This circuit board is also the whole frame of a 70 g toy robot that runs indoors on three feet. 20,000 a year. Datum: centre line, top face; x forward.

- Two motors, 17.2 mm (fore and aft) by 9 mm in section, pass through it at x = 6.4, 31.25 mm to each side, tilted 45 degrees outward and down. The board must hold the tilt. Tongues 18.8 mm apart over their tips, fore and aft, must land on it. The steel arm at each end of a motor is soldered to a land under the board, so that the foot can't push the motor back up.
- Tail roller, 6.5 mm diameter by 9 mm, axis at x = -41.4 and 2.5 mm below the top face. Its 1.2 mm wire axle has legs 14.6 mm apart.
- Battery holder: two M2 screws at x = -22.8, 7 mm to each side.
- Leads, placed by the circuit layout: 0.4 to 0.55 mm wires, 0.7 mm switch pins, 1.0 by 0.3 mm trimmer legs, 1.1 mm battery leads.
- Each foot carries about 0.23 N.
- Room: 125 by 100 mm.

The frame has to be a circuit board anyway, so I choose 1.6 mm FR4, drilled and routed. Strength is no issue: 0.23 N at the roller, 48 mm behind the motors, bends the 48 mm strip between them with 11 N mm, about 0.5 MPa.

The windows do the real work. A 9 mm motor at 45 degrees through 1.6 mm needs 9 / cos 45 + 1.6 = 14.3 mm, so 14.4 mm lets the long edges hold the tilt. The other way, 17.5 mm leaves 0.15 mm at each end of the motor and 0.65 mm of board under each tongue. Neither keeps the motor from sliding back up; the solder does. The program draws no copper, so the copper layout must still add a land under the board at both ends of each window, 3 mm fore and aft by 6 mm, centred 33.5 mm from the centre line. No hole lies in the way.

The tail notch is 11 mm wide, 1 mm clear on each side of the roller. Inside corners are 0.5 mm for the router.

Holes follow the leads: 0.7 and 0.8 mm for wires, 0.9 for switch pins, 1.3 for trimmers and battery leads, 1.5 for the axle, 2.2 for the screws. The outline is an oval, 110 by 83 mm, with a recess between two front lobes.

CAD program (FreeCAD, mm):

```python
"""Chassis board. Here z = 0 is its bottom face; the top face, the brief's datum, lies at z = 1.6."""

import math

import FreeCAD as App
import Part
from FreeCAD import Vector

BOARD_T = 1.6
NOTCH_X, NOTCH_W = -37.7, 11  # tail notch for the roller
RIM = [(-43.2, NOTCH_W / 2), (-41.8, 16.5), (-38, 29), (-30, 42.3), (-18, 51.4), (-3, 55), (14, 51), (26, 43.3), (34, 34.3), (38.4, 26),
       (39.6, 19.5), (38.3, 15.2), (35.3, 13.6), (31.5, 15.7), (26.5, 18.7), (22.6, 16.1), (19.8, 9.5), (18.9, 0)]  # left half, tail to recess
ROUTER_R = 0.5  # inside corners
MOTOR_X, WINDOW_Y = 6.4, 31.25
WINDOW_L, WINDOW_W = 17.5, 14.4  # the motor wedges between the long edges at its slant, with 0.15 of play at each arm
PITCH = 2.54  # the grid of leaded parts
FINE_HOLE, LEAD_HOLE, PIN_HOLE, WIDE_HOLE, AXLE_HOLE, SCREW_HOLE = 0.7, 0.8, 0.9, 1.3, 1.5, 2.2
BRUSH_T = 0.15
TERMINAL_X = 6.5
LINK_D = 0.5
LINK_PAD_Y = 20.7
ROLLER_X = -41.4
AXLE_SPAN = 14.6
HOLDER_X = -22.8
CELL_PITCH = 11.4
SCREW_Y = 7
LEAD_PAD_Y = 30.6
RED_PAD, BLACK_PAD = (HOLDER_X + CELL_PITCH / 2, LEAD_PAD_Y), (-33, LEAD_PAD_Y)
TRIM_D = 10
TRIM_T = 2.8
TRIM_HUB_H = 0.4
TRIM_NOSE_L = 5.2
TRIM_PINS = 5
TRIM_LEG_T = 0.3
TRIM_BACK = TRIM_HUB_H + TRIM_T
SENSE_AT, SPEED_AT = (16.7, 13.1, 7), (8.2, 0, 6)
SWITCH_AT = (-26.5, 34.8)  # middle of the shell's front face
SWITCH_PINS = 3
SWITCH_PIN_Y = 6.2
ELCO_PITCH = 2
TIMING_R_AT, COLLECTOR_R_AT, DRIVE_R_AT, BASE_R_AT, LED_R_AT = (-3.9, 7.7, 0), (1.4, 13.3, -45), (-4.8, 45.2, 45), (13.9, 43.8, 0), (26.7, 24.5, 0)
CLOCK_T_AT, SENSE_T_AT, GATE_T_AT, MOTOR_T_AT = (-3.7, 4.4, 180), (-11.6, 36.5, 180), (-16.1, 42.6, 180), (4.1, 46.1, 180)
ELCO_AT, LDR_AT, LED_AT = (-6.6, 14.3, 180), (28, 33.6, -45), (36.25, 18.3, -135)
SIDES = (1, -1)  # left, right


def location(x, y, angle=0):
    return App.Placement(Vector(x, y, 0), App.Rotation(Vector(0, 0, 1), angle))


def pair(at):
    """The left place and its mirror image, for a part that is symmetric about its own y axis."""
    x, y, angle = at
    return [location(x, y, angle), location(x, -y, 180 - angle)]


SWITCHES = [location(SWITCH_AT[0], SWITCH_AT[1], -135), location(SWITCH_AT[0], -SWITCH_AT[1], -45)]
LINK_XS = [MOTOR_X + end * (TERMINAL_X + BRUSH_T / 2) + (BRUSH_T + LINK_D) / 2 for end in (-1, 1)]
WIPER_Z = -TRIM_BACK - TRIM_LEG_T
RESISTOR_PINS = [(-2 * PITCH, 0), (2 * PITCH, 0)]
TO92_PINS = [(-PITCH, 0), (0, PITCH - 0.2), (PITCH, 0)]  # collector, base, emitter
TWO_PINS = [(-PITCH / 2, 0), (PITCH / 2, 0)]
ELCO_PINS = [(-ELCO_PITCH / 2, 0), (ELCO_PITCH / 2, 0)]
SPEED_PINS = [(-TRIM_NOSE_L - TRIM_LEG_T / 2, TRIM_PINS / 2), ((TRIM_D + TRIM_LEG_T) / 2, 0), (-TRIM_NOSE_L - TRIM_LEG_T / 2, -TRIM_PINS / 2)]
SENSE_PINS = [(-TRIM_HUB_H + TRIM_LEG_T / 2, TRIM_PINS / 2), (WIPER_Z + TRIM_LEG_T / 2, 0), (-TRIM_HUB_H + TRIM_LEG_T / 2, -TRIM_PINS / 2)]
PARTS = {
    ("R2", "R1"): (pair(TIMING_R_AT), RESISTOR_PINS, LEAD_HOLE),
    ("R3", "R4"): (pair(COLLECTOR_R_AT), RESISTOR_PINS, LEAD_HOLE),
    ("R5", "R8"): (pair(DRIVE_R_AT), RESISTOR_PINS, LEAD_HOLE),
    ("R6", "R7"): (pair(BASE_R_AT), RESISTOR_PINS, LEAD_HOLE),
    ("R9", "R10"): (pair(LED_R_AT), RESISTOR_PINS, LEAD_HOLE),
    ("R11", "R12"): (pair(LDR_AT), TWO_PINS, FINE_HOLE),
    ("D1", "D2"): (pair(LED_AT), TWO_PINS, LEAD_HOLE),
    ("C1", "C2"): (pair(ELCO_AT), ELCO_PINS, LEAD_HOLE),
    ("Q2", "Q1"): (pair(CLOCK_T_AT), TO92_PINS, FINE_HOLE),
    ("Q3", "Q4"): (pair(SENSE_T_AT), TO92_PINS, FINE_HOLE),
    ("Q5", "Q6"): (pair(GATE_T_AT), TO92_PINS, FINE_HOLE),
    ("Q7", "Q8"): (pair(MOTOR_T_AT), TO92_PINS, FINE_HOLE),
    ("SW1", "SW2"): (SWITCHES, [(k * SWITCH_PINS, SWITCH_PIN_Y) for k in (-1, 0, 1)], PIN_HOLE),
    ("RV1",): ([location(*SPEED_AT[:2])], SPEED_PINS, WIDE_HOLE),
    ("RV2", "RV3"): ([location(SENSE_AT[0], side * SENSE_AT[1]) for side in SIDES], SENSE_PINS, WIDE_HOLE),
    ("M1", "M2"): ([location(0, side * LINK_PAD_Y) for side in SIDES], [(x, 0) for x in LINK_XS], LEAD_HOLE),
    ("J1",): ([location(0, 0)], [RED_PAD, BLACK_PAD], WIDE_HOLE),
    ("H1",): ([location(ROLLER_X, 0)], [(0, side * AXLE_SPAN / 2) for side in SIDES], AXLE_HOLE),
}
PLACE = {ref: place for refs, (places, _, _) in PARTS.items() for ref, place in zip(refs, places)}
HOLES = {ref: ([PLACE[ref].multVec(Vector(x, y, 0)) for x, y in pins], hole) for refs, (_, pins, hole) in PARTS.items() for ref in refs}
SCREWS = [Vector(HOLDER_X, side * SCREW_Y, 0) for side in SIDES]


def board_outline():
    points = [Vector(x, y, 0) for x, y in RIM + [(x, -y) for x, y in RIM[-2::-1]]]
    rim = Part.BSplineCurve()
    rim.interpolate(points)

    y = NOTCH_W / 2
    bend = ROUTER_R * (1 - math.sqrt(0.5))  # corner to middle of the arc, along x and y
    left_start, left_mid, left_end = Vector(NOTCH_X - ROUTER_R, y, 0), Vector(NOTCH_X - bend, y - bend, 0), Vector(NOTCH_X, y - ROUTER_R, 0)
    right_start, right_mid, right_end = [Vector(p.x, -p.y, 0) for p in (left_end, left_mid, left_start)]
    curves = [
        rim,
        Part.LineSegment(points[0], left_start),
        Part.Arc(left_start, left_mid, left_end),
        Part.LineSegment(left_end, right_start),
        Part.Arc(right_start, right_mid, right_end),
        Part.LineSegment(right_end, points[-1]),
    ]
    return Part.Face(Part.Wire([curve.toShape() for curve in curves]))


def motor_window(side):
    corner = Vector(MOTOR_X - WINDOW_L / 2, side * WINDOW_Y - WINDOW_W / 2, 0)
    window = Part.makeBox(WINDOW_L, WINDOW_W, BOARD_T, corner)
    return window.makeFillet(ROUTER_R, [e for e in window.Edges if e.BoundBox.ZLength > BOARD_T / 2])


board = board_outline().extrude(Vector(0, 0, BOARD_T))
cutters = [motor_window(side) for side in SIDES]
for spots, hole in [*HOLES.values(), (SCREWS, SCREW_HOLE)]:
    cutters += [Part.makeCylinder(hole / 2, BOARD_T + 2, spot - Vector(0, 0, 1)) for spot in spots]

result = board.cut(cutters)
Part.show(result)
```
